- A toggle latch on a mower's hull pulls the hood shut by a wire loop. This is what the loop hooks behind.
- Datum: outer face of the hood's skirt, 1.5 mm steel.
- A steel pad 3 mm thick and 26 mm across is welded on the skirt there; its hole is made to suit this part.
- Loop: 4 mm wire, its centre 6.5 mm out from the datum. Its end is straight where it bears, and it must drop on and off by hand.
- Pull: up to 1,800 N, parallel to the skirt.
- Rain, dust and vibration; the loop must not shake off sideways.
- Two per machine, 120 a year.

A headed stud does it: the neck takes the pull and the head keeps the wire from slipping off.

The neck is 10 mm in diameter. The wire pulls 3.5 mm above the pad, so 1,800 N gives 6.3 N m. A 10 mm round has a modulus of 98 mm³, which makes 64 MPa, low enough for S235, and S235 welds to the pad without preparation.

The wire's outer side lies 8.5 mm from the skirt. A neck 9 mm long leaves it 0.5 mm of play under the head. The head is 14 mm across and 2.5 mm thick, so it overhangs the neck by 2 mm, half the wire's thickness. That holds the loop while it is tight, and lets it lift over once it is slack.

It is turned from bar, with the edges broken by 0.5 mm where hands and wire touch.

CAD program (build123d, mm):

```python
"""Latch keeper. A headed stud on the hood's skirt, behind which the latch's loop draws."""

from build123d import *

HULL_Y = 232
HOOD_T = 1.5
HOOD_Y = 235
LOOP_PIVOT = (-16, 11)
LOOP_WIRE = 4
KEEPER_D = 10


def half_section(outside, inside=(), edge=0.5):
    """The half section of a turned piece along z: steps of (diameter, length) from z = 0. Its standing edges are chamfered."""
    def steps(rows):
        z, points = 0, []
        for d, length in rows:
            points += [Vector(d / 2, 0, z), Vector(d / 2, 0, z := z + length)]
        return points
    outer = steps(outside)
    ring, points = outer + steps(inside or [(0, outer[-1].Z)])[::-1], []
    for a, p, b in zip(ring[-1:] + ring, ring, ring[1:] + ring[:1]):
        broken = p.X > 0 and (p - a).cross(b - p).Y < 0 and min((p - a).length, (b - p).length) > 2 * edge
        points += [p + (a - p).normalized() * edge, p + (b - p).normalized() * edge] if broken and edge else [p]
    return Face(Wire.make_polygon(points))


neck = LOOP_PIVOT[1] + LOOP_WIRE / 2 + 0.5 - (HOOD_Y + HOOD_T - HULL_Y)
with BuildPart() as keeper:
    revolve(half_section([(KEEPER_D, neck), (KEEPER_D + 4, 2.5)]), Axis.Z)

result = keeper.part
```
